Liquid has to reach the back of a spinning spray disc, and this tube brings it there. The disc turns at 16,000 rpm, so nothing may touch it.

Datum: the disc's axis, with z = 0 at the rear end of its hub, z toward the front.
- Supply: a push-in union for 6.35 mm tube grips from z = −142 to −130, 24.5 mm off the axis.
- Holder: a 6.5 mm hole at the same radius, z = −119 to −109.
- The motor's stalk lies between tube and axis, up to 20.7 mm in radius. It ends at z = −4 with radius 17.7.
- Disc hub: radius 9.5 to 10.5. A cup round it opens backward at z = 8.5, with a mouth of radius 18.

The jet must land on the hub inside the cup. Flow is 4 L/min of crop chemicals. 3,000 a year.

The tube runs straight along the stalk and turns in only at its end, because the stalk is in the way until z = −4. One 40° bend brings the mouth to 17 mm from the axis at z = 4.5, and the whole jet lands inside the cup. Its inner edge leaves the tube 15.1 mm from the axis at z = 2.9, and meets the hub, there 10.1 mm in radius, after another 5.0 / tan 40° = 6.0 mm, at z = 8.9. Its outer edge passes the cup's lip with 1 mm to spare. With the mouth at 15 mm, the inner edge would land 2 mm short, and about a fifth of the jet would strike the hub behind the cup, which the brief doesn't allow. The inner edge is only 0.4 mm inside the cup, so losses need a test. The tube's end stays about 2 mm behind the cup and nearly 5 mm off the hub.

It is 316 stainless, 6.35 mm with a 0.7 mm wall. That fits the union, resists the chemicals and holds its aim in the fan's stream. The 4.95 mm bore passes 4 L/min at 3.5 m/s.

The bend radius is 12.7 mm, twice the diameter, which a plain bending tool makes. About 7 mm of straight tube follows the bend, and it steadies the jet's direction. With one bend and no joints, a blocked tube can be cleared with a wire.

CAD program (build123d, mm):

```python
"""Feed tube. Its end turns in, and aims at the disc's hub inside the feed cup.

Origin: the middle of the tube's rear end, at z = -142 in the brief and 24.5 from the disc's axis.
z runs toward the front; the disc's axis lies toward -x.
FEED_FROM and FEED_TO are stations on a scale that has the brief's z = 0 at 212.
"""

import math
from build123d import *

CUT = Mode.SUBTRACT
FEED_D, FEED_WALL, FEED_R, FEED_FROM, FEED_TO, FEED_TIP_R, FEED_TURN, FEED_BEND = 6.35, 0.7, 24.5, 70, 216.5, 17, 40, 12.7  # a tip nearer the axis sends part of the jet behind the cup


def tan(degrees):
    return math.tan(math.radians(degrees))


def bent(points, radius):
    """The centre line of a tube through its corner points."""
    with BuildLine() as line:
        FilletPolyline(*points, radius=radius)
    return line.wire()


FEED_POINTS = [(0, 0, 0), (0, 0, FEED_TO - FEED_FROM - (FEED_R - FEED_TIP_R) / tan(FEED_TURN)), (FEED_TIP_R - FEED_R, 0, FEED_TO - FEED_FROM)]
path = bent(FEED_POINTS, FEED_BEND)
d = FEED_D
wall = FEED_WALL

with BuildPart() as part:
    with BuildSketch(Plane(path @ 0, z_dir=path % 0)):
        Circle(d / 2)
        if wall:
            Circle(d / 2 - wall, mode=CUT)
    sweep(path=path)

result = part.part
```
